Design the light window for the left side of a toy lizard's back. Lamps below must make four panes glow.

Datum: fan axis on the floor; x left, y to the tail, z up, mm. The ABS shell is 0.9 thick. Its outer face is the convex faceted surface over (0,−43,29.1), (0,−15,34.3), (0,6,34.7), (0,38,34.5), (13,−42,25.7), (19,−20,25.9), (20.6,6,26.3) and (13,40,32.7).

Four vertical openings pierce it, with corners:
- (11,−19.4), (14.2,−12.4), (12,−8), (8,−2.6)
- (8,4.4), (14.4,−3), (15,2.6), (7.4,11.4)
- (7.8,16), (13.4,8.8), (14,13.6), (7.8,22)
- (7.8,26.6), (12.6,20), (12.2,30), (8.6,34.4)

Fan leads pass below, up to z = 29.5, between x = 3 and 8 and y = 8 and 18. The window goes in from inside and must not push out under a child's thumb. Indoor use; 100,000 a year.

Four loose panes would mean four fits and four chances to lose one, so I join them on a single carrier plate under the shell. The plate is 1 mm thick and follows the shell's inner facets. It reaches roughly 0.9 mm or more past every opening, which gives a rim for glue and stops a pane from coming outward. A thumb presses a pane inward, and there the glue alone holds it. Even if only a 0.9 mm ring round the smallest pane, 30 mm about, took a press of 50 N, that is 50 / 27 = 1.9 MPa, which a sound glue joint between SAN and ABS bears. So the glue must run unbroken round every opening.

The panes rise from the plate through the openings with 0.15 mm of play all round. They end 0.3 mm above the shell's outer face, so their edges show as raised scales.

I mould it in SAN with a milky tint: it passes light, hides the lamps and bonds well to ABS. Everything faces up or down, so a plain two-part mould makes it. The panes' sides are short and stay straight. Near the fan leads the plate's underside stays above z = 29.5.

CAD program (build123d, mm):

```python
"""Left window."""

import math
from functools import cache
from build123d import *

THIN_WALL = 0.9
WALL = 1.0
DRAFT = 1.0
SLOPE = math.tan(math.radians(DRAFT))
HUMP = [(0, -59, 21), (0, -43, 28.4), (0, -15, 33.6), (0, 6, 34), (0, 38, 33.8), (0, 50, 32.4), (0, 56, 21),
        (13, -42, 25), (19, -20, 25.2), (20.6, 6, 25.6), (13, 40, 32), (13, 49, 31.4), (17, 49, 27),
        (15.6, -46, 21), (23, -22, 21), (24, 6, 21), (24, 37, 21), (17, 52, 21), (0, -46, 12), (0, 40, 12)]
SHELF_Z = 22
PLATES = [
    (0.7, [(0, -46), (12.4, -37), (17.6, -12), (19, 4), (18.4, 22), (15, 39), (9, 46), (0, 47)]),
    (1.5, [(0, -57.6), (12.6, -41.6), (8.6, -25), (5.6, -9), (0, -6)]),
    (2.3, [(0, -55.4), (6.6, -40.4), (4, -28), (0, -22)]),
]
PANES = [
    [(11, -19.4), (14.2, -12.4), (12, -8), (8, -2.6)],
    [(8, 4.4), (14.4, -3), (15, 2.6), (7.4, 11.4)],
    [(7.8, 16), (13.4, 8.8), (14, 13.6), (7.8, 22)],
    [(7.8, 26.6), (12.6, 20), (12.2, 30), (8.6, 34.4)],
]
PANE_PROUD, PANE_PLAY = 1, 0.15
CARRIER = [(6.2, -5), (9.8, -22), (11.6, -22), (15.4, -13), (16.6, 3), (13.6, 31), (7.6, 37), (6, 12)]


def both_sides(half):
    """An outline or a set of corners from its left half."""
    return [*half, *[(-x, *rest) for x, *rest in reversed(half) if x]]


def sided(points, side):
    return [(side * x, y) for x, y in points]


def inset(points, by):
    """A polygon with every side moved in."""
    ring = [Vector(p) for p in points]
    sense = math.copysign(1, sum(a.cross(b).Z for a, b in zip(ring, ring[1:] + ring[:1])))
    inward = [Vector(0, 0, sense).cross(b - a).normalized() for a, b in zip(ring, ring[1:] + ring[:1])]
    moved = [p + (m + n) * (by / (1 + m.dot(n))) for p, m, n in zip(ring, inward[-1:] + inward, inward)]
    return [(p.X, p.Y) for p in moved]


def prism(points, z0, z1, slope=SLOPE):
    """A drafted block that has this outline at z0 and narrows toward z1."""
    a, b = [(x, y, z0) for x, y in points], [(x, y, z1) for x, y in inset(points, slope * abs(z1 - z0))]
    sides = [(a[k - 1], a[k], b[k], b[k - 1]) for k in range(len(a))]
    return Solid(Shell([Face(Wire.make_polygon(corners)) for corners in (a, b, *sides)]))


def cut(*tools):
    """Takes these solids from the piece that is being built."""
    add(list(tools), mode=Mode.SUBTRACT)


@cache
def _hull(corners):
    with BuildPart() as solid:
        ConvexPolyhedron(corners)
    return solid.solid()


def hull(corners, wall=0.0):
    """The faceted solid over these corners; with wall, the room under its facets, of which the upright ones are a little thicker."""
    solid = _hull(tuple(corners))
    for face in solid.faces() if wall else ():
        if face.normal_at().Z > 0:
            solid = solid.split(Plane(face).offset(-wall * (1.15 if face.normal_at().Z < 0.2 else 1)), Keep.BOTTOM)
    return solid


@cache
def hump(wall=0.0):
    return hull(both_sides(HUMP), wall)


def pane_holes(side, by=0.0):
    return [prism(inset(sided(pane, side), by), SHELF_Z, 40, 0) for pane in PANES]


def carrier_roof(wall):
    """The solid whose top lies this far (wall) under the shell's outer face."""
    return hump(wall).translate((0, 0, PLATES[0][0]))


@cache
def make_left_window():
    with BuildPart() as window:
        add(carrier_roof(THIN_WALL) & prism(CARRIER, SHELF_Z, 40, 0))
        add([hump().translate((0, 0, PANE_PROUD)) & pane for pane in pane_holes(1, PANE_PLAY)])
        cut(carrier_roof(THIN_WALL + WALL))
    return window.part


result = make_left_window()
```
